- Covers the electronics at the end of a robot's wrist joint; comes off for repair.
- The housing's round flank continues into it: radius 42 to 43.5 mm round the parting, 40 at the top, 119 mm above the joint's output end. On the parting's high side the housing's branch blends into the flank, up to about 103 mm.
- The parting slants by 24° and crosses the axis at 75 mm. A 3 mm foam gasket there is squeezed to 2.
- Three pillars with M3 threads, 6.4 mm across corners, end at 107 mm. They stand 35 mm off the axis at 60°, 180° and 300° from the parting's high side.
- The screws are M3 × 12, with 6 mm sealing washers.
- A board of radius 31 mm has its upper face at 103 mm, with wires above it.
- Knocks, wiping and splashes.
- 1,500 a year.

A cover that gets knocked should be tough, light and cheap to replace. At 1,500 a year a mould pays, and PC-ABS takes blows well. The wall is 2 mm. The flank narrows toward the top, so the cap draws off its core without added draft there.

Each screw bears on a floor 6 mm below the top. A closed round recess at 35 mm would reach out to 38.2 mm and break through the 7 mm rounding near the top, leaving a sliver. I run each recess outward as an open notch 6.4 mm wide, which also draws cleanly.

Under each floor a boss reaches down over its pillar, with a socket 1.5 mm deep that locates the cap. A 4.96 mm hole takes a pressed metal sleeve between pillar and screw, so the plastic isn't crushed and doesn't creep.

The model, in build123d:

```python
"""Small cap."""

import functools
import math
from typing import NamedTuple
from build123d import *

class SMALL_COUPLING:
    r, rim, band = 41.5, 3, 6
    groove_r, spigot_r, play, bore_r, length = 39.7, 36, 0.02, 30, 10
    screw, screw_length, screws, head, key = 2.5, 8, 20, 5.6, 1.5  # ISO 10642


class Socket(NamedTuple):
    """A keyed socket that lies flat on a board."""

    x: float  # the middle of its mouth
    y: float
    facing: float
    height: float  # from the board to its contacts
    plug: float  # how far the mated plug stands out of the mouth
    pitch: float = 0
    side: int = 1  # -1: under the board


XT30 = (2.6, 8, 5)
MICRO_FIT = (2.5, 7.7, 3)
GH = (2.2, 2.5)


class SMALL:
    name = "Small"
    output = branch = SMALL_COUPLING
    belly, top, corner = (43.5, 42), (40, 119), 7
    axis_z, shoulder_x, root_r, blend = 53, 51, 41.5, 9
    rim_z, slant = 75, 24
    cap_screw_r, cap_screw_angles, cap_screw_length = 35, (60, 180, 300), 12
    cap_notch = 6  # each screw's recess runs so far outward, and opens as a notch in the cap's edge
    port = None
    cap_wall, cap_seat_z, pillar_top = 2, 113, 107
    room_r, ledge_r, ledge_top, neck_wall, neck_flange, chamber_r = 38.8, 30.5, 48, 4.5, 6, 37
    web_top, ring_r, ring_top, land_r = 7.5, 38.5, 5, 35
    gear_size, gear_r, gear_z, gear_top, brim = 17, 40, 16, 33, 1.2
    spline_r, flex_r, race_r = 30, 21.5, 31
    gear_screw, gear_screw_length, gear_screw_r, gear_screw_start = 3, 25, 37, 0.5
    frame_screw, frame_screw_length, frame_screw_r = 4, 12, 34.5
    frame_screw_angles, frame_dowel_angle = (30, 90, 150, 210, 270, 330), 240
    output_screw_length, output_screw_r = 8, 27
    wave_seal_r, wave_seal, wave_seat, shaft_z, wave_hub_r = 13, 4, 15.5, 18.5, 15.5
    wave_screw, wave_screw_length, wave_screw_r = 2.5, 8, 9.5
    flange_top, frame_r, frame_top, nose_r = 42, 30, 59, 20.5
    front_bearing, front_z, seal_r = (25, 37, 7), 28, 16  # 6805
    rear_bearing, rear_z = (20, 32, 7), 56  # 6804
    spring_strip, spring_free, spring_newtons = 0.4, 2.8, 80
    stator_r, stator_bore_r, stator_z, stack, end_turns, rotor_bore_r = 25, 16, 40, 13, 3, 12
    plate_top, plate_screw, plate_screw_length, plate_screw_r = 67.5, 2.5, 14, 27.5
    brake_r, brake_top, brake_screw_r, brake_screw_length = 23.5, 78.5, 20.5, 14
    tail_r, flat_r, shaft_bore_r = 9, 8.4, 7
    tube_r, tube_bore_r, tube_bearing = 6.5, 5, (12, 18, 4)  # 6701
    motor_ring, output_ring = (15.5, 21), (8.5, 13)
    pillar_r, board_r = 27, 31
    harness_wire, motor_wire, riser_r = 1.8, 1.4, 35.5
    tube_power, tube_signal = Socket(-17.5, -9, 90, *MICRO_FIT), Socket(20.5, 1.5, 180, *GH)
    branch_power, branch_signal = Socket(14, -15.5, 0, *XT30), Socket(27, 0, 0, *GH, side=-1)
    motor_socket = Socket(-14, 17, 180, *MICRO_FIT)
    watts, amps, rated, peak, brake_torque = 140, 3, 31, 54, 0.6
    grams = dict(outer=220, inner=130, spline=80, flex=45, wave=60, stator=125, rotor=32, brake=105, disc=14, front=22, rear=18, tube=3)


BLEND_WRAP = 84  # degrees round the barrel, to each side, that the branch's blend reaches
GASKET_GAP = 2
CAP_BOSS_R, CAP_SOCKET_R, CAP_SOCKET, CAP_DRAFT = 5, 3.4, 1.5, 1
CAP_RECESS_R = 3.2
CAP_NOTCH_WALL = 1.3
SLEEVE = 5
SLEEVE_GRIP = 0.04


def sin(a):
    return math.sin(math.radians(a))


def cos(a):
    return math.cos(math.radians(a))


def polar(r, a, z=0):
    return Vector(r * cos(a), r * sin(a), z)


def facing_up(r, angles, z):
    return [Pos(polar(r, a, z)) for a in angles]


def corners(profile):
    """The (r, z) points of a closed profile; a third number chamfers that corner."""
    points = []
    for before, here, after in zip(profile[-1:] + profile, profile, profile[1:] + profile[:1]):
        if len(here) == 2:
            points.append(here)
            continue
        for other in (before, after):
            t = here[2] / math.dist(here[:2], other[:2])
            points.append((here[0] + t * (other[0] - here[0]), here[1] + t * (other[1] - here[1])))
    return points


def half_section(profile):
    with BuildSketch(Plane.XZ) as sketch:
        with BuildLine():
            Polyline(corners(profile), close=True)
        make_face()
    return sketch.sketch


def turned(profile):
    with BuildPart() as part:
        revolve(half_section(profile), Axis.Z)
    return part.part


def flank_r(s, z):
    arc = Edge.make_three_point_arc((s.output.r, 0), s.belly, s.top)
    return arc.arc_center.X + math.sqrt(arc.radius**2 - (z - arc.arc_center.Y) ** 2)


def rim_plane(s, above=0):
    return Plane((0, 0, s.rim_z), x_dir=(cos(s.slant), 0, sin(s.slant)), z_dir=(-sin(s.slant), 0, cos(s.slant))).offset(above)


def barrel(s, wall=0):
    """The round body of housing and cap; with a wall, the room inside it."""
    foot, belly, top = (s.output.r - wall, 0), (s.belly[0] - wall, s.belly[1]), (s.top[0] - wall, s.top[1] - wall)
    with BuildPart() as part:
        with BuildSketch(Plane.XZ) as sketch:
            with BuildLine():
                ThreePointArc(foot, belly, top)
                Polyline(top, (0, top[1]), (0, 0), foot)
            make_face()
            fillet(sketch.vertices().group_by(Axis.Y)[-1].sort_by(Axis.X)[-1], s.corner - wall)
        revolve(axis=Axis.Z)
    return part.part.rotate(Axis.Z, 180)


def neck(s):
    """The branch: conics run from its round shoulder, over a knee, and dive flat into the barrel."""
    rows = []
    for a in range(0, 360, 10):
        z, turn = s.axis_z + (s.output.r + s.blend) * cos(a), BLEND_WRAP * sin(a)
        r = flank_r(s, z) - 0.2
        start = Vector(s.shoulder_x, s.branch.r * sin(a), s.axis_z + s.branch.r * cos(a))
        knee = Vector((r - s.root_r * sin(a) * sin(turn)) / cos(turn), s.root_r * sin(a), s.axis_z + s.root_r * cos(a))
        end = polar(r, turn, z)
        conic = [(start * (1 - t) ** 2 + knee * 4 * t * (1 - t) + end * t**2) / (1 + 2 * t * (1 - t)) for t in (k / 8 for k in range(9))]
        rows.append([*conic, Vector(0, 0.8 * end.Y, s.axis_z + 0.8 * (z - s.axis_z))])
    *loops, root = [Edge.make_spline(list(points), periodic=True, parameters=list(range(37))) for points in zip(*rows)]
    skin = Shell.make_loft([Wire([loop]) for loop in loops]).faces()
    return Solid(Shell([*skin, Face.make_surface_from_curves(loops[-1], root), Face(Wire([loops[0]])), Face(Wire([root]))])).fix()


@functools.cache
def tee(s):
    with BuildPart() as part:
        add(barrel(s))
        add(neck(s))
    return part.part


def cap_screws(s, above=0):
    return facing_up(s.cap_screw_r, s.cap_screw_angles, s.cap_seat_z + above)


def cap_recesses(s, wall=0):
    """The floors of the screws' recesses, or of the wall round them."""
    with BuildSketch(Plane.XY.offset(s.cap_seat_z - wall)) as sketch:
        for angle in s.cap_screw_angles:
            with Locations(polar(s.cap_screw_r + s.cap_notch / 2, angle)):
                if s.cap_notch:
                    SlotCenterToCenter(s.cap_notch, 2 * (CAP_RECESS_R + wall), rotation=angle)
                else:
                    Circle(CAP_RECESS_R + wall)
    return sketch.sketch


def cap_outside(s):
    """The cap as a solid, with the recesses for its screws."""
    reach = s.top[1] + 1 - s.cap_seat_z
    with BuildPart() as part:
        add(tee(s) if s is SMALL else barrel(s))
        split(bisect_by=rim_plane(s, GASKET_GAP))
        extrude(cap_recesses(s), reach, taper=-CAP_DRAFT, mode=Mode.SUBTRACT)
    return part.part


def cap_room(s):
    """The room in the cap: round the screw bosses, each with a socket for its pillar and a hole for its sleeve."""
    foot, rise = s.pillar_top - CAP_SOCKET - s.cap_seat_z, s.top[1] - s.cap_seat_z
    seat, hole = foot + CAP_SOCKET, (SLEEVE - SLEEVE_GRIP) / 2
    with BuildPart() as part:
        add(barrel(s, s.cap_wall))
        if s.cap_notch:
            extrude(cap_recesses(s, CAP_NOTCH_WALL), rise + CAP_NOTCH_WALL, taper=-CAP_DRAFT, mode=Mode.SUBTRACT)
        with Locations(*cap_screws(s)):
            add(turned([(0, foot), (CAP_BOSS_R - 0.3, foot), (CAP_BOSS_R + 0.1, rise), (0, rise)]), mode=Mode.SUBTRACT)
            add(turned([(0, foot), (CAP_SOCKET_R, foot), (CAP_SOCKET_R - 0.05, seat), (hole, seat), (hole, 0), (0, 0)]))
    return part.part


s = SMALL

with BuildPart() as part:
    add(cap_outside(s))
    add(cap_room(s), mode=Mode.SUBTRACT)

result = part.part
```
